- Job: hold one corner of a removable rear panel on a delivery robot. Mechanics undo the panel many times in the robot's life.
- Measured from the screw that fixes the block to the frame:
  - the frame is a flat, upright 2 mm sheet with a 7 mm hole, and a 1.6 mm washer lies under the M4 x 10 screw's head;
  - the panel's inside lies 16 mm away at the block's middle, where the panel's screw enters 10 mm from the frame. It slopes 6.2° across the frame's direction, and comes closer to the frame screw towards the frame.
- The panel is 3 mm thick. It is held from outside by an M4 x 12 screw, square to its face, over a 1.6 mm washer.
- Both screws must hold in the block itself, as nobody can reach behind it.
- Load: 50 N of pull from the panel.
- Damp air, -10 to 40 °C.
- 4 in a robot, 400 a year.

Threads that are used at every service would wear out in plastic, so the block is aluminium with two tapped M4 holes. Bar of 12 x 20 mm is sawn to 22 mm along its middle, 23.1 mm on its long side, with one end mitred at 6.2° so that the panel lies flat on it.

One hole enters the side that faces the frame, the other the mitred end, square to the panel. Both are 10 mm deep. The end hole stops 6 mm from the axis of the side hole, which leaves 4 mm of metal between them, so neither screw can run into the other.

After washer and sheet, the frame screw has 6.4 mm of thread and the panel screw a little over 7 mm. Both are more than one and a half diameters, ample for 50 N.

The part in FreeCAD (millimetres):

```python
"""Tail cleat."""

import math
import FreeCAD as App
import Part
from FreeCAD import Vector

THREAD_L = 10
CLEAT = (12, 20, 22, 16)
CLEAT_MITRE = 6.2


def slope(angle):
    return math.tan(math.radians(angle))


def holes(piece, planes, d, depth):
    """Sinks holes into the piece, each down from the origin of a plane, given as (origin, normal)."""
    return piece.cut([Part.makeCylinder(d / 2, depth, origin, -normal) for origin, normal in planes])


def cleat_top(size):
    return Vector(0, 0, size[3]), Vector(0, slope(CLEAT_MITRE), 1)


def cleat_blank(size):
    """The frame's screw lies along y at z = 0 and comes in from +y, where the frame is; the mitred end meets the panel."""
    width, depth, length, top = size
    rise = depth / 2 * slope(CLEAT_MITRE)
    points = [(-depth / 2, top - length), (depth / 2, top - length), (depth / 2, top - rise), (-depth / 2, top + rise)]
    outline = Part.makePolygon([Vector(-width / 2, y, z) for y, z in [*points, points[0]]])
    return Part.Face(outline).extrude(Vector(width, 0, 0))


TAIL_CLEAT_TAPS = [(Vector(0, CLEAT[1] / 2, 0), Vector(0, 1, 0)), cleat_top(CLEAT)]

cleat = holes(cleat_blank(CLEAT), TAIL_CLEAT_TAPS, 4, THREAD_L)

result = cleat
Part.show(result)
```
